A miniature check valve has a 4 mm ball, pressed onto a conical seat by a light spring. This part sits loose in the valve chamber. It guides ball and spring, limits the ball's lift and lets the liquid by.

- Datum: the seat's face; distances run with the flow.
- Chamber: 6.5 mm bore, closed at 10.5 mm by a wall with a central 2.5 mm passage. The part is trapped between seat and wall.
- Closed ball: centre at 1.03 mm. It must stop after 1 mm of lift.
- Spring: 3.2 mm outside, 0.25 mm wire; it touches the ball at 2.5 mm and must be 7.0 mm long with the valve closed.
- Flow: 1.5 ml/s of salty, water-thin liquid, also with the ball fully lifted.
- 4,500 are needed a year.

I make it a thin cup, 6.4 mm across for the 6.5 mm chamber and 10.5 mm long, so the seat and the end wall hold it without any fixing.

Its bore has two steps. The ball moves in a 5 mm bore. At 3.0 mm this narrows to 3.5 mm, and the edge catches the ball after exactly 1 mm of lift. The 3.5 mm bore also guides the spring. It ends at 9.5 mm, which gives the spring its 7.0 mm; the 1 mm floor has a 2.2 mm hole, small enough to leave the spring a ledge.

A ball on that edge would plug the bore. One slot, 2 mm wide, is therefore milled right across the cup, 7 mm deep from the mouth. Its two sides give 2 × 2 × 1.45 = 5.8 mm² past the edge, more than the 3.8 mm² of the end hole.

It is turned and drilled from 316 bar, which stands the salt.

CAD program (build123d, mm):

```python
"""Ball cage."""

import math
from build123d import *

CUT = Mode.SUBTRACT
BALL_D = 4
BALL_LIFT = 1
SEAT_MOUTH = 3.6
SEAT_BORE = 2.2
CAGE_D = 6.4
CAGE_L = 10.5
CAGE_FLOOR = 1
CAGE_ROOM = 5
CAGE_BORE = 3.5
CAGE_SLOT = (2, 7)
BALL_SEAT = BALL_D / math.sqrt(2) - SEAT_MOUTH / 2  # in a cone of 90 degrees
BALL_STOP = BALL_SEAT + BALL_LIFT + math.sqrt(BALL_D**2 - CAGE_BORE**2) / 2
CAGE_OUT = [(CAGE_D / 2, 0), (CAGE_D / 2, CAGE_L)]
CAGE_IN = [(CAGE_ROOM / 2, 0), (CAGE_ROOM / 2, BALL_STOP), (CAGE_BORE / 2, BALL_STOP), (CAGE_BORE / 2, CAGE_L - CAGE_FLOOR), (SEAT_BORE / 2, CAGE_L - CAGE_FLOOR), (SEAT_BORE / 2, CAGE_L)]


def outline(*points, mode=Mode.ADD):
    turning = sum(a[0] * b[1] - a[1] * b[0] for a, b in zip(points, points[1:] + points[:1]))
    Polygon(*(points if turning > 0 else points[::-1]), align=None, mode=mode)


def block(x0, x1, y0, y1, z0, z1, mode=Mode.ADD):
    with Locations(((x0 + x1) / 2, (y0 + y1) / 2, (z0 + z1) / 2)):
        Box(abs(x1 - x0), abs(y1 - y0), abs(z1 - z0), mode=mode)


def turned(outside, inside=None, mode=Mode.ADD):
    """A body of revolution about z between two outlines."""
    with BuildSketch(Plane.XZ) as sketch:
        outline(*outside, *(inside or [(0, outside[0][1]), (0, outside[-1][1])])[::-1])
    revolve(sketch.sketch, Axis.Z, mode=mode)


with BuildPart() as part:
    turned(CAGE_OUT, CAGE_IN)
    block(-CAGE_D, CAGE_D, -CAGE_SLOT[0] / 2, CAGE_SLOT[0] / 2, 0, CAGE_SLOT[1], CUT)  # the liquid passes here when the ball lies on its stop

result = part.part
```
